In a robot's wrist a bevel pinion runs in two ball bearings inside a steel cartridge. Its mesh is set to hundredths of a millimetre, so the bearings must not creep. This part holds them in. The datum is the front bearing's outer face.

- Bearings 35 x 62 x 14 mm. Their outer rings and the spacer between them form a stack that stands 0.1 mm proud of the cartridge.
- Cartridge nose: Ø82 outside, Ø62 bore, four M4 threads on Ø72.
- The pinion's Ø52 hub turns through the middle. The pinion's head begins 16 mm ahead of the datum.
- The cartridge goes in nose first through a Ø86 bore, with this part already on it.
- Axial tooth force up to 0.31 kN.
- Surrounded by grease.
- 400 needed yearly.

The stack stands 0.1 mm proud, so a flat ring pulled down by four M4 screws presses on the bearing before it can touch the cartridge. At first all the screw force clamps the outer rings and the spacer. The screws pull about 6 mm outside the bearing's contact, so the ring dishes, and at roughly 15 kN in all its rim comes down on the cartridge. Class 12.9 screws, fully tightened, exceed that, and the cartridge takes a share of the rest. The bearings are still held with far more than the teeth's 0.31 kN, and the pinion keeps its place.

The bore is Ø55. That clears the turning hub by 1.5 mm. With the bore's 0.8 mm chamfer and the bearing's own 1 mm corner, the ring bears on the Ø62 outer ring from Ø56.6 to Ø60, a band of about 1.7 mm. The outside matches the cartridge at Ø82, so both pass the Ø86 bore.

At 6 mm the ring is stiff between its screws. With the 4 mm screw heads on top, about 6 mm remains to the pinion's head. C45 tube is turned to size and drilled; nothing here needs hardening.

The model, in CadQuery:

```python
"""Nose cap. z runs along the pinion's axis toward its head, with 0 at the apex of the bevel gears' cones; the datum, the front bearing's outer face, is at z = -80."""

import cadquery as cq

LEAD = 0.8  # lead-in chamfer of seats and shaft ends

CARTRIDGE_NOSE = -80

# clamps both outer rings and their spacer
NOSE_CAP = (
    cq.Workplane("XY", origin=(0, 0, CARTRIDGE_NOSE))
    .circle(82 / 2)
    .circle(55 / 2)
    .extrude(6)
    .edges("%CIRCLE")
    .chamfer(LEAD)
)

# screws
result = (
    NOSE_CAP.faces(">Z")
    .workplane(origin=(0, 0, 0))
    .polarArray(72 / 2, 45, 360, 4)
    .hole(4.5)
)
```
